Behind the hot zone of a vacuum furnace hangs a round pack of heat shields, about 18 kg, on four equal spacers at 45° to the vertical and 385 mm from the zone's axis. Each spacer stands on the flat rear face of a stainless steel ring, where it may use the land from radius 372 to 412 mm, and holds the pack's 1.9 mm backing plate 41.8 mm behind that face; the plate slides radially, in slots 11.3 mm wide, on a shoulder screw with an 11 mm shoulder and an M8 thread 11 mm long. The place reaches about 600 °C in vacuum and is swept by nitrogen or argon in a quench; 48 spacers are needed a year.

The spacer has to hold a sliding plate at a fixed distance, hot, so it is a plain length of 304 bar, tapped at one end, parted off and welded to the ring. Stainless steel is still strong enough at 600 °C and welds to the stainless ring.

The length is the 41.8 mm asked for. The diameter of 19.05 mm comes from the plate's slot: beside a width of 11.3 mm it leaves a land of 3.9 mm on each side for the plate to slide on, and the screw's shoulder gets a flat seat. On the ring it covers radius 375.5 to 394.5 mm, inside the land.

Strength decides nothing. If one spacer carried the whole pack, its root would see 18 × 9.81 × 43 / 679 mm³ = 11 MPa.

The M8 hole is 22 mm deep, so the 11 mm thread can't touch bottom before the shoulder seats.

The model, in build123d:

```python
"""Rear standoff; z = 0 is its tapped end, under the backing plate, and the ring's rear face is at z = -41.78."""

from build123d import *

GA14 = 1.9
SHIELD_GAP = 5.5  # in the end packs
SHIELD_T = (0.76, 0.38, 0.38, 0.38, 0.38)  # two of molybdenum, three of stainless steel
LAYER = [sum(SHIELD_T[:k]) + k * SHIELD_GAP for k in range(6)]  # from an end pack's hot face to each shield, and to its backing plate
PACK = LAYER[5] + GA14
END_GAP = 12
STANDOFF_D = 19.05
CUT = Mode.SUBTRACT
LOW = (Align.CENTER, Align.CENTER, Align.MIN)


def peg(d, length, *places, mode=Mode.ADD):
    with Locations(*places):
        Cylinder(d / 2, length, align=LOW, mode=mode)


def disc(d, z0, z1, at=((0, 0),)):
    peg(d, z1 - z0, *[Pos(x, y, z0) for x, y in at])


def holes(d, z0, z1, at=((0, 0),)):
    peg(d, z1 - z0, *[Pos(x, y, z0) for x, y in at], mode=CUT)


with BuildPart() as standoff:
    disc(STANDOFF_D, GA14 - END_GAP - PACK, 0)
    holes(8, -22, 0)

result = standoff.part
```
